- Yearly need: 60.
- Ends the port wing of a drone and should keep clear of the ground if that wing drops on landing.
- Datum: x outboard from the aircraft's centre line, y aft from the main joiner, z up from the chord plane.
- The wing's skins, 1 thick, end at x 1,140. There the chord runs from y −3 to 174, 13 % thick with 3 % camber.
- Spar and foam stop at x 1,127.8, so the skins are empty beyond that.
- The drone stands on a foot whose outer edge is at x 394, y −82 to −29, and on a tail skid at x 0, y 800 to 830, both 229 below the chord plane.
- Nothing may reach past x 1,250, half the drone's span of 2,500.
- Air load at 4 g: about 19 N, 45 outboard of the joint.
- Knocks in handling, sun, −10 to +50 °C.

The tip curls up by 37 mm and sweeps back until only 14 mm of chord is left, at x 1,250. When the drone rolls 17° over its foot and skid, the wing's trailing edge touches first, at the joint. The tip's inner edge, flush with the skins, comes down with them, but the rest keeps clear: by 1 mm at x 1,160, by more beyond, and by about 7 mm at the thin end. For that, the sections at x 1,160, 1,178, 1,194, 1,209 and 1,223 rise by 6.5, 12, 16.5, 20.5 and 24 mm. With a gentler start to the curl, of 0.7, 3, 7, 13 and 20 mm, the tip would touch first, near x 1,190, where it would be some 7 mm too low. From x 1,243 on, straight lines join the sections, as a smooth surface through them all would swing out 0.2 mm past x 1,250. That shape curves both ways and closes on itself, so I sinter it in PA12, which needs no tool, and paint it.

A spigot 12 mm long slides into the skins and leaves 0.2 to 0.3 mm for adhesive. It covers 88 % of the chord and gives some 3,700 mm² of bond, plenty for 19 N.

The inside is hollow as far as x 1,209, with walls of about 2.3 mm in the tip and 1.5 in the spigot. It follows the curl only from x 1,140 on, or it would cut through the spigot's top. The hollow opens inboard through the spigot, so the powder falls out. The last 41 mm is solid, as it is thin and takes the knocks.

CAD program (CadQuery, mm):

```python
"""Port wing tip."""

import math
import cadquery as cq

ROOT, CURL, ROOT_LEAD, CURL_LEAD, TRAIL = 110, 1140, -111, -3, 174
WING_THICK = 0.13
WING_CAMBER = 0.03
WING_EDGE = 1.4
TIP_ROWS = [  # x, leading edge, rise, thickness of the chord; the rise lets the wing touch the ground first
    (CURL, CURL_LEAD, 0, WING_THICK), (1160, -1, 6.5, 0.128), (1178, 2, 12, 0.12), (1194, 9, 16.5, 0.11), (1209, 22, 20.5, 0.1), (1223, 42, 24, 0.09),
    (1235, 68, 27, 0.08), (1243, 96, 32, 0.075), (1248, 128, 35.5, 0.07), (1250, 160, 37, 0.07)]
RIB_SEAT, RIB_INSET = 1.17, 1.3  # from the skins' outside to the spigot: at the leading edge, and farther aft
TIP_SPIGOT = 12


def spline(points):
    return cq.Edge.makeSpline(points, parameters=[float(k) for k in range(len(points))])


def ring(first, second):
    """Two curves that run the same way, closed by a line wherever their ends lie apart."""
    lines = [cq.Edge.makeLine(a, b) if (a - b).Length > 1e-6 else None for a, b in ((first[-1], second[-1]), (second[0], first[0]))]
    return cq.Wire.assembleEdges([edge for edge in (spline(first), lines[0], spline(second[::-1]), lines[1]) if edge is not None])


def foil_point(u, side, chord, thick, camber, edge):
    """At the share u of the chord, on the upper (1) or lower (-1) face of a NACA four-digit section with a blunt edge."""
    half = 5 * thick * (0.2969 * math.sqrt(u) - 0.126 * u - 0.3516 * u ** 2 + 0.2843 * u ** 3 - 0.1036 * u ** 4)
    mean = camber * ((0.8 * u - u * u) / 0.16 if u < 0.4 else (0.2 + 0.8 * u - u * u) / 0.36)
    return cq.Vector(0, u * chord, chord * (mean + side * half) + side * edge * u)


def foil(x, lead, trail, side, thick, camber=0, edge=0.5, inset=0, start=0, end=1, rise=0):
    """One face of a section across x, from start to end of its chord, inset from the skin by a size or a function of the chord's share."""
    points, sizes = [], (side, trail - lead, thick, camber, edge)
    for k in range(15):
        u = (math.sqrt(start) + (math.sqrt(end) - math.sqrt(start)) * k / 14) ** 2
        way = (foil_point(u + 1e-5, *sizes) - foil_point(u, *sizes)).normalized() if u else cq.Vector(0, 0, side)
        depth = inset(u) if callable(inset) else inset
        points.append(foil_point(u, *sizes) + cq.Vector(0, way.z, -way.y) * (side * depth) + cq.Vector(x, lead, rise))
    return points


def foil_ring(x, lead, trail, *sizes, **more):
    return ring(*(foil(x, lead, trail, side, *sizes, **more) for side in (1, -1)))


def rib_inset(u):
    """The spigot lies closest to the skins at the leading edge."""
    return RIB_INSET - (RIB_INSET - RIB_SEAT) * math.exp(-(u / 0.1) ** 2)


def wing_lead(x):
    return ROOT_LEAD + (CURL_LEAD - ROOT_LEAD) * (x - ROOT) / (CURL - ROOT)


def wing_ring(x, inset=0, start=0, end=1):
    return foil_ring(x, wing_lead(x), TRAIL, WING_THICK, WING_CAMBER, WING_EDGE, inset=inset, start=start, end=end)


def wing_body(x0, x1, inset=0, start=0, end=1):
    return cq.Solid.makeLoft([wing_ring(x, inset, start, end) for x in (x0, x1)], True)


def tip_ring(x, lead, rise, thick, **more):
    return foil_ring(x, lead, TRAIL, thick, WING_CAMBER, WING_EDGE * thick / WING_THICK, rise=rise, **more)


def make_port_wing_tip():
    """Curls up and sweeps back to a point; a piece of its own, on a spigot in the skins"""
    curl = cq.Solid.makeLoft([tip_ring(*row) for row in TIP_ROWS[:8]])
    point = cq.Solid.makeLoft([tip_ring(*row) for row in TIP_ROWS[7:]], True)  # straight, so that it can't swing out past the last section
    spigot = wing_body(CURL - TIP_SPIGOT, CURL + 1, rib_inset, 0, 0.88)
    hollow = cq.Solid.makeLoft(
        [*(wing_ring(x, RIB_INSET + 1.5, 0.04, 0.76) for x in (CURL - TIP_SPIGOT - 2, CURL)),  # level through the spigot
         *(tip_ring(*row, inset=RIB_INSET + 1, start=0.04, end=0.76) for row in TIP_ROWS[1:5])], True)
    return (
        cq.Workplane(obj=curl)
        .union(cq.Workplane(obj=point))
        .union(cq.Workplane(obj=spigot))
        .cut(cq.Workplane(obj=hollow))
    )


result = make_port_wing_tip()
```
